- Carries a sliding cross bar out beyond the jaws of a beam clamp, and passes the bar's torque to the adjusting spindle.
- Measured from the spindle's shoulder, whose flat is 13 mm across: the spindle's end is 11.9 mm in diameter and 26 mm long, with a 5 mm cross hole at 14 mm for a 5 × 20 spring pin.
- The bar is 9.5 mm in diameter. Its axis must be 95 mm out, to clear the open jaw.
- At full opening a nut runs up against the sleeve's inner end, on a flat recessed 25 mm across.
- A round spacer in the open jaw passes 11.8 mm from the spindle's axis.
- Torque: 32 Nm at most.
- Handled with gloves in damp shops. 4,000 a year.

The passing spacer allows 11.8 mm of radius, so I take 22.2 mm stock bar, at 11.1. It also enters the nut's 25 mm recess. The torque is modest for this section, so free-cutting steel will do, turned, tumbled and zinc plated.

The sleeve is 106 mm long, which leaves about 6 mm of metal beyond the bar's hole. Only the inner end is hollow: a 12 mm blind bore, 28 mm deep before its drill point, takes the spindle's end, and the mouth seats on a narrow ring of the shoulder. The rest stays solid where the bar crosses it.

There are two cross holes, both drilled in a jig. The 5 mm one at 14 mm takes the spring pin, whose 20 mm length stays below the surface. The 9.8 mm one at 95 mm lets the bar slide. The outer end is rounded to R2 for the hand.

The part in CadQuery (millimetres):

```python
"""Sleeve."""

import cadquery as cq
from math import radians, tan

INCH = 25.4  # stock bar comes in inch sizes
SMALL_EDGE = 0.3
THREAD_X = 108  # the shoulder that the sleeve seats on, from the spindle's middle, as are BAR_X and SLEEVE_END
DRIVE_HOLE = 12
DRIVE_L = 26
PIN_D = 5
PIN_AT = 14
SLEEVE_D, SLEEVE_R = INCH * 7 / 8, 2  # passes under the round spacer in the open jaw
BAR_X, SLEEVE_END = 203, 214
SLEEVE_L = SLEEVE_END - THREAD_X
SLEEVE_BORE_L = DRIVE_L + 2
BAR_HOLE = 9.8


def drilled(d, depth):
    """The bottom of a blind hole's half section with the drill's 140 degree point, from the wall's end to the tip."""
    return [(d / 2, depth), (0, depth + d / 2 * tan(radians(20)))]


bore = (
    cq.Workplane("XZ")
    .polyline([(0, 0), (DRIVE_HOLE / 2, 0), *drilled(DRIVE_HOLE, SLEEVE_BORE_L)])
    .close()
    .revolve(360, (0, 0), (0, 1))
)

sleeve = (
    cq.Workplane("XY")
    .circle(SLEEVE_D / 2)
    .extrude(SLEEVE_L)
    .faces(">Z")
    .edges()
    .fillet(SLEEVE_R)
    .cut(bore)
    .faces("<Z")
    .edges()
    .chamfer(SMALL_EDGE)
)
for d, at in ((PIN_D, PIN_AT), (BAR_HOLE, BAR_X - THREAD_X)):
    sleeve = sleeve.cut(
        cq.Workplane("YZ").center(0, at).circle(d / 2).extrude(SLEEVE_D, both=True)
    )

result = sleeve
```
